- Job: hold a photoelectric sensor that sees anyone stepping onto a machine's deck.
- Datum: middle of the post's foot, on the deck; y points away from the machine.
- Sensor: M18 x 1 barrel, looking toward −y, axis 60 above the deck. 24 mm of thread goes into the post, and a nut locks it outside.
- Deck: 10 thick, with countersunk M6 x 20 screws from below at y ±23 and a Ø12 cable way at the middle.
- Room: the deck ends at y 35. Screw heads of Ø30 stand 47 to one side.
- Load: a kick of 500 N at the top, from any side.
- Dry factory floor, in sight of visitors.
- 200 a year.

A kick at ankle height decides this part. A folded bracket would bend and turn the sensor's aim, so the post is a solid block of 6061, 55 x 70 x 105, sawn from bar, drilled and tapped. At 200 a year that needs no tooling.

A sideways kick of 500 N at the top gives 52 Nm. Over half the 55 mm width, the two M6 screws share 1,900 N, which they carry easily. The width also leaves 4.5 mm to the neighbouring screw heads.

The sensor screws straight into the block, in a thread 30 deep for its 24 mm. A Ø12 bore from the foot meets that thread, so the lead runs down inside and through the deck. A second Ø12 bore enters at the same height from the back. The M6 threads are 14 deep for about 10 mm of screw. The block is tumbled and anodised.

The part in CadQuery (millimetres):

```python
"""Sensor post."""

import cadquery as cq

POST_W = 55
POST_D = 70
POST_H = 105
POST_EYE = 60
POST_SCREWS = 46
PITCH = {2: 0.4, 3: 0.5, 4: 0.7, 5: 0.8, 6: 1, 8: 1.25, 10: 1.5, 12: 1.75, 16: 2, 20: 2.5}


def tapped(at, m, depth, pitch=None):
    """A blind thread is drilled three pitches deeper at its core size."""
    pitch = pitch or PITCH[m]
    thread = at.circle(m / 2).extrude(depth)
    core = at.circle((m - pitch) / 2).extrude(depth + 3 * pitch)
    return thread.union(core)


def make_sensor_post():
    post = cq.Workplane("XY").box(POST_W, POST_D, POST_H, centered=(True, True, False))

    front = cq.Workplane("ZX", origin=(0, -POST_D / 2, POST_EYE))
    back = cq.Workplane("XZ", origin=(0, POST_D / 2, POST_EYE))
    bottom = cq.Workplane("XY")
    screws = cq.Workplane("XY").pushPoints([(0, -POST_SCREWS / 2), (0, POST_SCREWS / 2)])

    return (
        post.cut(tapped(front, 18, 30, pitch=1))
        .cut(bottom.circle(12 / 2).extrude(POST_EYE + 4))
        .cut(back.circle(12 / 2).extrude(POST_D / 2 + 4))
        .cut(tapped(screws, 6, 14))
    )


result = make_sensor_post()
```
